- Stops a toy's wheel from rolling back, and clicks over the teeth as it rolls forwards.
- It swings on a 2 mm rod, 24 mm above the wheel's axle. In use that line leans from 16° forward to 30° backward.
- The ratchet is 2.5 mm thick and 26 mm across, with 16 teeth 2 mm deep. Their steep flanks are radial, and on the front of the wheel they face up.
- Pawl and ratchet share one plane. Total end play is 0.4 mm.
- The space in front of the wheel is free.
- Load: 1 N from a tooth.
- It must drop in at every lean. Each bought part counts against the price.
- 80,000 a year, used indoors.

The price rules out a spring, so the pawl must fall by its own weight. It hangs forward of its rod, with a broad foot that keeps the mass in front of the pivot at every lean. Cut by laser from 2.5 mm plywood it weighs about 0.2 g, so the pivot hole is a free 2.2 mm.

With the rod straight above the axle, it locks on a flank 28° above level. A push square to that flank passes through the pivot at a radius of 24 × sin 28° = 11.3 mm. The flat foot starts at 11.1 mm, just clear of the 11 mm root, so the tooth presses the pawl towards its rod and does not lift it.

The hub is 8 mm across, which leaves 2.9 mm of wood round the hole. The inner bend is rounded to 2 mm. With 0.4 mm of end play, a square pawl still covers 2.1 mm of the tooth's thickness.

CAD program (CadQuery, mm):

```python
"""Pawl. Drawn about the axle. It falls on the ratchet by its weight, with its foot over a steep flank."""

from math import acos, atan2, cos, degrees, dist, radians, sin
import cadquery as cq

T = 2.5  # basswood model plywood
PLAY = 0.2  # end play on each side of the wheel; half of it also keeps the foot clear of the ratchet's root
RUNNING_HOLE = 2.2  # free enough for a pawl to fall by its own weight
PAWL_REACH = 24  # from an axle to its pawl shaft
RATCHET_D = 26
TOOTH_DEPTH = 2
PAWL_HUB_D = 8
PAWL_HUB_ARC = 240
PAWL_SEAT = 28  # the locked flank, above level; its thrust runs through the pawl's pivot
PAWL_KNEE, PAWL_HEEL, PAWL_CROOK = (14.8, 16.7), (17, 9.4), (11.2, 14)  # from the axle, with the pawl shaft upright over it
KNEE_R, HEEL_R, CROOK_R = 1.5, 0.5, 2


def polar(centre, r, angle):
    return (centre[0] + r * cos(radians(angle)), centre[1] + r * sin(radians(angle)))


def bearing(start, end):
    return degrees(atan2(end[1] - start[1], end[0] - start[0]))


ROOT_R = RATCHET_D / 2 - TOOTH_DEPTH

hub = (0, PAWL_REACH)
tip = polar((0, 0), ROOT_R + PLAY / 2, PAWL_SEAT + 0.5)
back = bearing(hub, PAWL_KNEE) + degrees(acos(PAWL_HUB_D / 2 / dist(hub, PAWL_KNEE)))
eye = [polar(hub, PAWL_HUB_D / 2, back + turn) for turn in (0, PAWL_HUB_ARC / 2, PAWL_HUB_ARC)]

pawl = (
    cq.Workplane("XY")
    .moveTo(*eye[0])
    .threePointArc(eye[1], eye[2])
    .lineTo(*PAWL_CROOK)
    .lineTo(*tip)
    .lineTo(*PAWL_HEEL)
    .lineTo(*PAWL_KNEE)
    .close()
    .moveTo(*hub)
    .circle(RUNNING_HOLE / 2)
    .extrude(T)
)
for corner, r in ((PAWL_KNEE, KNEE_R), (PAWL_CROOK, CROOK_R), (PAWL_HEEL, HEEL_R)):
    pawl = pawl.edges("|Z").edges(cq.selectors.NearestToPointSelector((*corner, T / 2))).fillet(r)

result = pawl
```
